Water must stay under a probe that slides over steel pipe. A flexible wall round the water chamber has to close the changing gap between probe box and pipe.

- Groove in the box: 6.4 mm wide, its inner edge 159.6 x 39.6 mm. Its ceiling is 9 to 14 mm from the steel, depending on place and on pipe diameter, from 152 mm to flat plate.
- Water inside: 0.8 kPa.
- It may press on the pipe with no more than 10 N, since the springs that hold the probe down are weak.
- Slides at up to 40 mm/s over wet, rusty or painted steel, and over 4 mm weld caps.
- -10 to +50 °C. A worn one is replaced on site.
- 60 a year, plus spares.

The gap changes by 5 mm round the same ring, and the wall may press with only 10 N. A rubber lip would need a different shape for each pipe. A soft foam ring follows them all.

I take semi-closed EPDM foam that yields at about 3 kPa. Over the ring's 2,450 mm² that is about 7 N, and it is still well above the water's 0.8 kPa.

The ring is 16 mm high, so it stays squeezed by about 2 mm where the gap is widest, and by 7 mm where it is narrowest. Its wall is 6 mm, which slips into the groove with 0.4 mm of play. So it is glued to the groove's ceiling, or it would drop out when the probe is lifted off the pipe. On site a worn ring is peeled out and the new one glued in. The opening is 160 x 40 mm with 6 mm corners.

It is cut in one piece from sheet, so there is no joint to leak. The sheet carries a PTFE film on the side that slides, because bare foam would drag and tear. Spares come from the same cutter.

The model, in build123d:

```python
"""Skirt."""

import math
from functools import cache
from build123d import *

CHAMBER = (160, 40, 6)
SKIRT_W = 6
SKIRT_T = 16


def polar(r, angle, centre=(0, 0)):
    return centre[0] + r * math.cos(math.radians(angle)), centre[1] + r * math.sin(math.radians(angle))


def bearing_of(a, b):
    return math.degrees(math.atan2(b[1] - a[1], b[0] - a[0]))


def band(circles):
    """The outline drawn anticlockwise round circles (u, v, r): a negative r is a hollow, 0 a sharp corner."""
    runs = []
    for a, b in zip(circles, [*circles[1:], circles[0]]):
        heading = bearing_of(a, b) - math.degrees(math.asin((b[2] - a[2]) / math.dist(a[:2], b[:2])))
        runs.append((heading, polar(a[2], heading - 90, a), polar(b[2], heading - 90, b)))
    edges = []
    for circle, before, after in zip(circles, [runs[-1], *runs], runs):
        if circle[2]:
            turn = (after[0] - before[0]) % 360 - (360 if circle[2] < 0 else 0)
            edges.append(Edge.make_three_point_arc(before[2], polar(circle[2], before[0] + turn / 2 - 90, circle), after[1]))
        edges.append(Edge.make_line(after[1], after[2]))
    return Face(Wire(edges))


def prism(plane, outline, amount, mode=Mode.ADD):
    """Extrudes an outline, laid on a plane, along that plane's normal."""
    extrude(plane * outline, amount, dir=plane.z_dir, mode=mode)


def pad(size, centre=(0, 0), grow=0):
    """A rectangle (length, width, corner radius) about a centre."""
    u, v, r = size[0] / 2 - size[2], size[1] / 2 - size[2], size[2] + grow if size[2] else 0
    return band([(centre[0] + a * u, centre[1] + b * v, r) for a, b in ((1, -1), (1, 1), (-1, 1), (-1, -1))])


def level(z):
    return Plane.XY.offset(z)


@cache
def make_skirt():
    with BuildPart() as skirt:
        prism(level(0), pad(CHAMBER, grow=SKIRT_W), SKIRT_T)
        prism(level(0), pad(CHAMBER), SKIRT_T, Mode.SUBTRACT)
    return skirt.part


result = make_skirt()
```
